A robot's wrist has a long opening in its side, where a loop of motor cable rolls back and forth as the wrist tilts. It needs a lid.

The datum is the tilt axis on the flat joint face; x runs forwards, y down and z outwards.

- The joint's outline joins a 119 mm radius at x = 0 to a 100 mm radius at x = −390. The opening lies 16 mm inside it.
- Fourteen M6 threads follow the outline 8 mm from its edge: on each side five evenly from x = 0 to −390, and one on each end's arc, 30° off the centreline.
- The cable loop is 160 mm wide. It lies just inside the joint face and must glide without catching.
- Two M10 studs, 14 mm long, screw in from outside at x = −110 and −290, both at y = 45. Their seats are 25 mm above the joint.
- The wrist is sealed to IP67 and is hosed down.
- Weight here costs payload.
- 1,000 a year.

The lid is a shallow shell, 608 mm long, with thick spots for threads. Sand casting in A356 gives that in one light piece, and at 1,000 a year a pattern is enough. Only the joint, the screw and stud seats and their holes are machined.

The roof is 6 mm thick. The rim is 20 mm wide at the joint, so it covers the opening's edge and carries fourteen screws on seats 8 mm high. The joint face is flat for sealant.

A stud thread drilled through the roof would let water in. Two bosses therefore reach down to 1 mm from the joint. The threads are 17 mm deep, and with the drill's tip they end about 2.5 mm short of the inside.

Those bosses would snag the cable loop, so two long ribs of the same height run beside the middle. The loop glides on them past the bosses, which lie flush and have rounded edges.

The model, in FreeCAD:

```python
"""Cable lid."""

import math

import FreeCAD as App
import Part
from FreeCAD import Vector

STOCK = 4
PITCH = {10: 1.5}
CLEAR = {6: 6.6}
UP = Vector(0, 0, 1)


def polar(r, angle, x=0, y=0):
    return (x + r * math.cos(math.radians(angle)), y + r * math.sin(math.radians(angle)))


def grown(discs, by):
    return [(x, y, r + by) for x, y, r in discs]


def outline(discs, z):
    """The belt at height z round a front and a rear disc (x, y, r) that share their y."""
    (x0, y0, r0), (x1, y1, r1) = discs
    out = math.degrees(math.acos((r1 - r0) / (x0 - x1)))
    front = [Vector(*polar(r0, a, x0, y0), z) for a in (-out, 0, out)]
    rear = [Vector(*polar(r1, a, x1, y1), z) for a in (out, 180, -out)]
    return Part.Wire([
        Part.Arc(*front).toShape(),
        Part.LineSegment(front[2], rear[0]).toShape(),
        Part.Arc(*rear).toShape(),
        Part.LineSegment(rear[2], front[0]).toShape(),
    ])


def rounded(block, z, edge):
    """The block with its edges at height z rounded."""
    return block.makeFillet(edge, [e for e in block.Edges if abs(e.CenterOfMass.z - z) < 0.01])


def slab(discs, z, up, edge, draft):
    """A block that is drafted from height z, with rounded outer edges; a negative up goes down."""
    inset = abs(up) * math.tan(math.radians(draft))
    block = Part.makeLoft([outline(discs, z), outline(grown(discs, -inset), z + up)], True, True)
    return rounded(block, z + up, edge)


def boss(x, y, r, z, height, edge, draft):
    """A round boss that hangs down from height z; its seam looks to the rear, into the rib."""
    tip = r - height * math.tan(math.radians(draft))
    cone = Part.makeCone(tip, r, height, Vector(x, y, z - height))
    return rounded(cone, z - height, edge).rotated(Vector(x, y, 0), UP, 180)


def tapped(x, y, z, d, depth):
    """The solids of a tapped hole that goes down from height z."""
    r = (d - PITCH[d]) / 2
    drilled = depth + 2 * PITCH[d]
    tip = r / math.tan(math.radians(140 / 2))
    return [
        Part.makeCylinder(d / 2, depth, Vector(x, y, z - depth)),
        Part.makeCylinder(r, drilled, Vector(x, y, z - drilled)),
        Part.makeCone(0, r, tip, Vector(x, y, z - drilled - tip)),
    ]


LID = [(0, 0, 119), (-390, 0, 100)]
(_, _, LID_FRONT), (LID_REAR_X, _, LID_REAR) = grown(LID, -8)
LID_SCREWS = [p for way in (1, -1) for p in (polar(LID_FRONT, 30 * way), *((LID_REAR_X * k / 4, way * (LID_FRONT + (LID_REAR - LID_FRONT) * k / 4)) for k in range(5)), polar(LID_REAR, 150 * way, LID_REAR_X))]
LID_H, LID_SEAT = 26, 8
LID_RIB = 25  # ribs and bosses are so high that the studs' threads stay blind in the sealed wrist
HOOD_POSTS = [(-110, 45), (-290, 45)]


def cable_lid_casting():
    """Outside and room. The cable loop glides along two ribs, past the bosses of the studs"""
    bosses = [boss(x, y, 11, LID_H, LID_RIB, 3, 4) for x, y in HOOD_POSTS]
    ribs = []
    for way in (1, -1):
        y = way * HOOD_POSTS[0][1]
        ribs.append(slab([(HOOD_POSTS[0][0], y, 6), (LID[1][0] - 80, y, 6)], LID_H, -LID_RIB, 3, 4))
    room = slab(grown(LID, -20), -STOCK, LID_H + STOCK - 6, 8, 4).cut(bosses).cut(ribs)
    return slab(LID, -STOCK, LID_H + STOCK, 18, 6), room


outside, room = cable_lid_casting()

# joint
joint = Part.makeBox(700, 300, 14, Vector(-550, -150, -14))
lid = outside.cut(joint).cut(room)

holes = []
for x, y in LID_SCREWS:
    # screw holes
    holes.append(Part.makeCylinder(CLEAR[6] / 2, LID_SEAT + 1, Vector(x, y, 0)))
    # screw seats, open to the outside, where their seams lie
    outward = math.degrees(math.atan2(y, x - min(0, max(LID_REAR_X, x))))
    seat = Part.makeCylinder(16 / 2, 20, Vector(x, y, LID_SEAT))
    holes.append(seat.rotated(Vector(x, y, 0), UP, outward))

for x, y in HOOD_POSTS:
    # cable post seat
    holes.append(Part.makeCylinder(24 / 2, 26, Vector(x, y, LID_H - 1)))
    # cable post
    holes += tapped(x, y, LID_H - 1, 10, 17)

result = lid.cut(holes).removeSplitter()
Part.show(result)
```
